Please design the plate that carries the air pump, valve block and main fuse of our greenhouse sprayer; 30 a year. Positions are (right of centre line, forward of rear axle) in mm.

It lies on four lugs with M6 nuts at (±76, 438) and (±73, 725); one front screw also takes an earth lead. The pump, 6.5 kg, stands on rubber buffers with M6 studs at (±66, 560) and (±66, 684). The valve block takes M5 screws from above at (±14, 447), and the fuse M4 at (74, 454) and (74, 526). Three sensor leads come up at (−12, 718) through a grommet for a 14 mm hole.

Frame rails limit the width to 180, and a cross beam stands at 745 forward. It must lift out with everything on it. Spray mist reaches it.

Everything sits on one level and the lugs are already there, so the deck can be a flat plate without folds: S235 sheet, laser-cut and painted. At 179 mm wide it drops between the rails with 0.5 mm on each side. It ends at 740, 5 mm short of the cross beam.

The pump's 64 N bends it most at the rear buffers: 23 N x 122 mm over a 2 mm section gives about 25 MPa, so 2 mm is enough.

Lugs and buffers get plain 6.6 mm holes. Valve block and fuse are screwed from above, and nobody can hold a nut below once the deck is in. Their holes are therefore 6.4 and 5.4 mm, for M5 and M4 clinch nuts. The loaded deck then goes in as one unit on four screws. The corners are rounded to 4 mm.

Painted all over, the deck would leave the earth lead only the screw's thread as a way to the frame, and that is no sure contact on an electrostatic sprayer. A 20 mm circle round that screw's hole, the left front one at (−73, 725), is therefore masked on both faces before painting. The frame's designer is asked to mask the top of the lug below it too, all 25 x 20 mm. The bare steel is greased against the mist when the screw goes in.

The part in FreeCAD (millimetres):

```python
"""Deck."""

import FreeCAD as App
import Part
from FreeCAD import Vector

SIDES = (-1, 1)
CLEAR = {3: 3.4, 4: 4.5, 5: 5.5, 6: 6.6, 8: 9, 12: 12.5, 18: 18.5}
CLINCH_HOLE = {4: 5.4, 5: 6.4, 6: 8.7}
RAIL = 30
RAIL_X = 105
RAIL_FRONT = 775
RAIL_IN = RAIL_X - RAIL / 2
PLATE = 3
SHEET = 2
CASE_IN = RAIL_IN - PLATE
DECK_REAR = 428
DECK_LUG = 14
DECK_SCREWS = [(s * (x - DECK_LUG), y) for x, y in ((RAIL_IN, DECK_REAR + 10), (CASE_IN, 725)) for s in SIDES]
GROMMET_HOLE = 14
PUMP_Y = 622
PUMP_MOUNTS = [(s * 66, t * 62) for s in SIDES for t in SIDES]
MANIFOLD_Y = 460
MANIFOLD_BOLTS = [(s * 14, -13) for s in SIDES]
FUSE_AT, FUSE_EARS = (74, 490), [(0, -36), (0, 36)]
DECK_CABLE_HOLE = (-12, 718)


def block(x0, x1, y0, y1, z0, z1, r):
    box = Part.makeBox(x1 - x0, y1 - y0, z1 - z0, Vector(x0, y0, z0))
    uprights = [e for e in box.Edges if abs(e.CenterOfMass.z - (z0 + z1) / 2) < 1e-6]
    return box.makeFillet(r, uprights)


def holes(d, centres):
    return [Part.makeCylinder(d / 2, SHEET + 2, Vector(x, y, -1)) for x, y in centres]


def shifted(at, points):
    return [(at[0] + u, at[1] + v) for u, v in points]


deck = block(0.5 - RAIL_IN, RAIL_IN - 0.5, DECK_REAR, RAIL_FRONT - RAIL - 5, 0, SHEET, 4)
cuts = holes(CLEAR[6], DECK_SCREWS)  # the left front one takes the earth lead: a circle of 20 round it stays free of paint on both faces
cuts += holes(CLEAR[6], shifted((0, PUMP_Y), PUMP_MOUNTS))
cuts += holes(CLINCH_HOLE[5], shifted((0, MANIFOLD_Y), MANIFOLD_BOLTS))
cuts += holes(CLINCH_HOLE[4], shifted(FUSE_AT, FUSE_EARS))
cuts += holes(GROMMET_HOLE, [DECK_CABLE_HOLE])

result = deck.cut(cuts)
Part.show(result)
```
